This part closes the tail of a camera drone and holds its antennas. Coordinates are x from the centre plane, y aft and z from the floor. It fits over two 5 mm posts at (±8.5, 70), between a bottom plate (top face z 10, ending at y 91, 21.6 mm wide there and 23.2 mm at y 74.5) and a top plate (underside z 40, ending at y 82.5). Side panels 1.6 mm thick lap over its front; their outer faces close in by 0.098 mm per mm aft, to x ±14.5 at y 74. Up to z 21 they end there; above that their edge runs aft to y 81 at z 30.8, then back to y 75 under the top plate. Two antenna sockets with 6.35 mm threads and 8 mm hexagons, 2.4 mm thick, carry antennas of 130 mm and 8 g, pointing aft, 18° outward and 28° up; their nuts are tightened from outside. A satellite receiver, 16 × 12 × 4.6 mm, must see the sky. A T antenna of 1.1 mm wire, 52 mm wide, lies crosswise at y 114, z 12.7. The antennas whip in crashes; outdoor use, 2,000 a year.

Long antennas act as levers in a crash, so the block must give way and spring back. I mould it in TPU as a hollow hood with walls of 1.6 mm at the roof and back, and 2 mm at the sockets. The sides are thicker, up to 4 mm low down, where they come flush with the panels. There they cool some six times as slowly as the roof, so each side gets a gate, to keep it packed and free of sink marks.

Two sleeves, 7.4 mm across at the foot, slip over the posts, and the plates above and below trap the block. Each socket sits on a facet square to its antenna. Inside, a pocket 8.05 mm across flats keys the hexagon, so the nut can be tightened from outside with one spanner. The 6.5 mm socket holes slant, so I drill them in a jig after moulding. The antenna slits, their dishes and the tips of the two ears, which overhang the sloping roof by 2 mm, lie across the mould's vertical draw; a slide on each side forms them.

Behind the top plate the roof slopes at 45°. The satellite receiver lies beneath it, facing the sky, between jaws that squeeze it 0.25 mm a side.

A fork with two prongs carries the T antenna clear of the block; slits 0.8 mm wide grip its 1.1 mm wire. The open front leans 3°, where the mould halves meet.

CAD program (FreeCAD, mm):

```python
"""Tail block."""

import math
import FreeCAD as App
import Part
from FreeCAD import Vector

BOTTOM_T = 2
ARM_T = 5
CENTRE_T = 3
HEADROOM = 22
Z_BOTTOM = 8
Z_ARM = Z_BOTTOM + BOTTOM_T
Z_MOTOR = Z_ARM + ARM_T
Z_DECK = Z_MOTOR + CENTRE_T
Z_TOP = Z_DECK + HEADROOM
TAIL_POST = (8.5, 70)
STANDOFF_D = 5
PANEL_X = 20.6
PANEL_WALL = 1.6
PANEL_KNEE_Y = 12
PANEL_TAPER = 0.098
Z_SKIRT = 8.2
SMA_AT = (6, 98.3, 20.7)
ANTENNA_SPLAY = 18.2
ANTENNA_RISE = 27.8
SMA_HOLE = 6.5
SMA_WALL = 2
SMA_HEX_T, SMA_POCKET_AF, SMA_POCKET_RISE = 2.4, 8.05, 7.5  # a pocket keys the hexagon of each socket
TAIL_FRONT_Y, TAIL_X, TAIL_WALL, TAIL_ROOF_Y, TAIL_PAD_X, TAIL_PAD_Y = 66, 11.9, 1.6, 82.7, 14.3, 74.3
SHUT_OFF = 3  # degrees of lean where the halves of the mould meet in an opening: the open front and the notch for the T antenna's lead
TAIL_SLEEVE_D = 7.4
TAIL_EAR, TAIL_EAR_X = [(82.8, 31), (89.8, 31), (92.6, 36.7), (89, 42.5), (82.8, 42.3)], (8.4, 11.3)
TAIL_FORK, TAIL_FORK_X = [(96, Z_SKIRT), (115.3, Z_SKIRT), (118.4, 11), (118.4, 14.6), (115.5, 17.3), (96, 16.6)], (10.7, 13.3)
DIPOLE_AT = (114, 12.7)
DIPOLE_SLOT = (0.8, 4)
DIPOLE_DISH = (4.6, 0.6)
GPS_SIZE = (16, 12, 4.6)
GPS_AT = (83.2, 30.7)
GPS_GRIP = 0.25


def both_sides(half):
    return [*half, *((-x, y) for x, y in reversed(half))]


def pair(place):
    return [place, (-place[0], place[1])]


def inset(points, by):
    """The polygon with every side moved inward."""
    if sum(a[0] * b[1] - a[1] * b[0] for a, b in zip(points, points[1:] + points[:1])) < 0:
        by = -by
    out = []
    for a, b, c in zip(points[-1:] + points[:-1], points, points[1:] + points[:1]):
        n, m = (Vector(p[1] - q[1], q[0] - p[0], 0).normalize() for p, q in ((a, b), (b, c)))
        corner = Vector(b[0], b[1], 0) + (n + m) * (by / (1 + n.dot(m)))
        out.append((corner.x, corner.y))
    return out


def outline(points):
    """The closed wire through 3D points."""
    corners = [Vector(*p) for p in points]
    return Part.makePolygon(corners + corners[:1])


def prism(points, along):
    return Part.Face(outline(points)).extrude(along)


def lofted(*sections):
    """A faceted solid through polygons."""
    return Part.makeLoft([outline(points) for points in sections], True, True)


def at_z(z, points):
    return [(x, y, z) for x, y in points]


def clip(shape, point, normal, offset=0):
    """The part of the shape behind a plane, which may be moved along its normal."""
    normal = Vector(*normal).normalize()
    beyond = Part.makeBox(400, 400, 400, Vector(-200, -200, 0))
    beyond.Placement = App.Placement(Vector(*point) + normal * offset, App.Rotation(Vector(0, 0, 1), normal))
    return shape.cut(beyond)


def draft(depth, degrees=0.7):
    return depth * math.tan(math.radians(degrees))


def rectangle(u0, u1, v0, v1):
    return [(u0, v0), (u1, v0), (u1, v1), (u0, v1)]


def panel_x(y):
    return min(PANEL_X, PANEL_X - (y - PANEL_KNEE_Y) * PANEL_TAPER)


def antenna_way(side):
    splay, rise = math.radians(ANTENNA_SPLAY), math.radians(ANTENNA_RISE)
    return Vector(side * math.sin(splay) * math.cos(rise), math.cos(splay) * math.cos(rise), math.sin(rise))


def sma_seat(side, offset=0):
    """The frame of a socket: x runs down the wall, z along the antenna."""
    way = antenna_way(side)
    down = Vector(0, 0, 1).cross(way).cross(way).normalize()
    origin = Vector(side * SMA_AT[0], SMA_AT[1], SMA_AT[2]) + way * offset
    return App.Placement(origin, App.Rotation(down, way.cross(down), way, "ZXY"))


def tail_hull(half_width, taper, wall=0):
    """The faceted hood of the tail, or with a wall the room in it."""
    bottom = Z_SKIRT - bool(wall)
    hull = Part.makeBox(40, 50, Z_TOP - wall - bottom, Vector(-20, 60, bottom))
    facets = [((0, TAIL_FRONT_Y, Z_TOP), (0, -1, draft(1, SHUT_OFF)), 0),
              ((0, TAIL_ROOF_Y, Z_TOP), (0, 1, 1), -wall)]
    for side in (1, -1):
        facets += [((side * half_width, TAIL_PAD_Y, Z_SKIRT), (side, taper, 0.012), -wall),
                   (sma_seat(side).Base, antenna_way(side), -SMA_WALL * bool(wall)),
                   ((side * SMA_AT[0], 101.2, 15.5), (side * 0.33, 1, 0.015), -wall)]
    for point, normal, offset in facets:
        hull = clip(hull, point, normal, offset)
    return hull


def sma_key(side):
    """The wall thickens round a pocket that takes four flats of the socket's hexagon, and is open below."""
    wall, corner = sma_seat(side, -SMA_WALL), SMA_POCKET_AF / math.sqrt(3)
    way = antenna_way(side)
    key = Part.makeBox(SMA_POCKET_RISE + 11, 24, SMA_HEX_T + 1, Vector(-SMA_POCKET_RISE - 1, -12, -SMA_HEX_T))
    key.Placement = wall
    key = clip(key, wall.multVec(Vector(-SMA_POCKET_RISE, 0, 0)), (-way.x, -way.y, -0.015))
    key = clip(key, (0, 0, 0), (-side, 0, 0))
    flank = [(-corner / 2, SMA_POCKET_AF / 2), (corner / 2, SMA_POCKET_AF / 2), (11, SMA_POCKET_AF / 2 + draft(9))]
    pocket = prism(at_z(-SMA_HEX_T - 1, [(-corner, 0), *flank, *((u, -v) for u, v in reversed(flank))]),
                   Vector(0, 0, 2 * (SMA_HEX_T + 1)))
    pocket.Placement = wall
    return key.cut(pocket)


def tail_room():
    room = tail_hull(TAIL_X, 0, TAIL_WALL)
    for side in (1, -1):
        room = room.cut(sma_key(side))
    return room.removeSplitter()


def tail_rebate():
    """Room for the end of the bottom plate, and the notch for the T antenna's lead."""
    plate = both_sides([(20, 55), (20, TAIL_PAD_Y - 0.3), (12.3, TAIL_PAD_Y - 0.3), (11.8, 75.5), (11, 91.3)])
    rebate = prism(at_z(Z_SKIRT - 1, plate), Vector(0, 0, Z_ARM - Z_SKIRT + 1))
    low, high = Z_SKIRT - 1, DIPOLE_AT[1] + 1.2
    notch = rectangle(-1, 1, 97, 105)
    return rebate.fuse(lofted(at_z(low, inset(notch, -draft(high - low, SHUT_OFF))), at_z(high, notch)))


def sma_hole(side):
    hole = Part.makeCylinder(SMA_HOLE / 2, SMA_WALL)
    hole.Placement = sma_seat(side, -SMA_WALL)
    return hole


def dipole_slot(side):
    """The slit in one prong of the fork, in a dish on its outer face."""
    (dish, depth), (inner, outer) = DIPOLE_DISH, TAIL_FORK_X
    floor = App.Placement(Vector(side * (outer - depth), *DIPOLE_AT),
                          App.Rotation(Vector(0, 0, 1), Vector(0, -side, 0).negative() if side > 0 else Vector(0, -1, 0), Vector(side, 0, 0), "ZXY"))
    r = DIPOLE_SLOT[0] / 2
    a = DIPOLE_SLOT[1] / 2 - r
    slit = Part.Wire([
        Part.LineSegment(Vector(-a, -r, 0), Vector(a, -r, 0)).toShape(),
        Part.Arc(Vector(a, -r, 0), Vector(a + r, 0, 0), Vector(a, r, 0)).toShape(),
        Part.LineSegment(Vector(a, r, 0), Vector(-a, r, 0)).toShape(),
        Part.Arc(Vector(-a, r, 0), Vector(-a - r, 0, 0), Vector(-a, -r, 0)).toShape(),
    ])
    slot = Part.Face(slit).extrude(Vector(0, 0, inner - outer))
    slot.Placement = floor
    cone = Part.makeCone(dish / 2, dish / 2 + draft(depth + 0.2, 30), depth + 0.2)
    cone.Placement = floor
    return slot.fuse(cone)


def fin(profile, span, side):
    """A plate along the airframe, thinning upward for draft."""
    low, high = min(z for y, z in profile), max(z for y, z in profile)
    lean = draft(high - low)
    section = [(span[0], low), (span[1], low), (span[1] - lean, high), (span[0] + lean, high)]
    plate = prism([(side * x, 70, z) for x, z in section], Vector(0, 60, 0))
    return plate.common(prism([(-20, y, z) for y, z in profile], Vector(40, 0, 0)))


def make_tail_block():
    flanks = tail_hull(TAIL_PAD_X, 0.04)  # stand flush with the panels
    flanks = clip(flanks, (0, TAIL_PAD_Y, Z_SKIRT), (0, -1, 0.012))
    flanks = clip(flanks, (0, TAIL_PAD_Y + 0.1, 21), (0, -9.8, 7))
    for side in (1, -1):
        flanks = clip(flanks, (side * 13.8, 80, 24), (side, 0.04, 0.33))
    height = Z_TOP - Z_ARM

    tail = tail_hull(TAIL_X, 0)
    pieces = [tail_hull(panel_x(TAIL_PAD_Y) - PANEL_WALL - 0.2, PANEL_TAPER), flanks]
    for side in (1, -1):
        pieces += [fin(TAIL_EAR, TAIL_EAR_X, side), fin(TAIL_FORK, TAIL_FORK_X, side)]
    for piece in pieces:
        tail = tail.fuse(piece).removeSplitter()
    tail = tail.cut(tail_room()).cut(tail_rebate()).removeSplitter()

    for side in (1, -1):  # jaws that grip the satellite receiver
        jaw = rectangle(side * (GPS_SIZE[0] / 2 - GPS_GRIP), side * (TAIL_X - 1), GPS_AT[0] - 2, GPS_AT[0] + 3)
        block = lofted(at_z(GPS_AT[1] - 2, jaw), at_z(Z_TOP - 1, inset(jaw, -draft(10))))
        tail = tail.fuse(block.common(tail_hull(TAIL_X, 0, TAIL_WALL / 2))).removeSplitter()

    posts = [Vector(x, y, Z_ARM) for x, y in pair(TAIL_POST)]
    for post in posts:
        tail = tail.fuse(Part.makeCone(TAIL_SLEEVE_D / 2, TAIL_SLEEVE_D / 2 + draft(height, 0.55), height - 1, post)).removeSplitter()
    for post in posts:
        tail = tail.cut(Part.makeCone(STANDOFF_D / 2 + draft(height, 0.55), STANDOFF_D / 2, height, post))

    for side in (1, -1):
        tail = tail.cut(sma_hole(side)).cut(dipole_slot(side))
    return tail.removeSplitter()


result = make_tail_block()
Part.show(result)
```
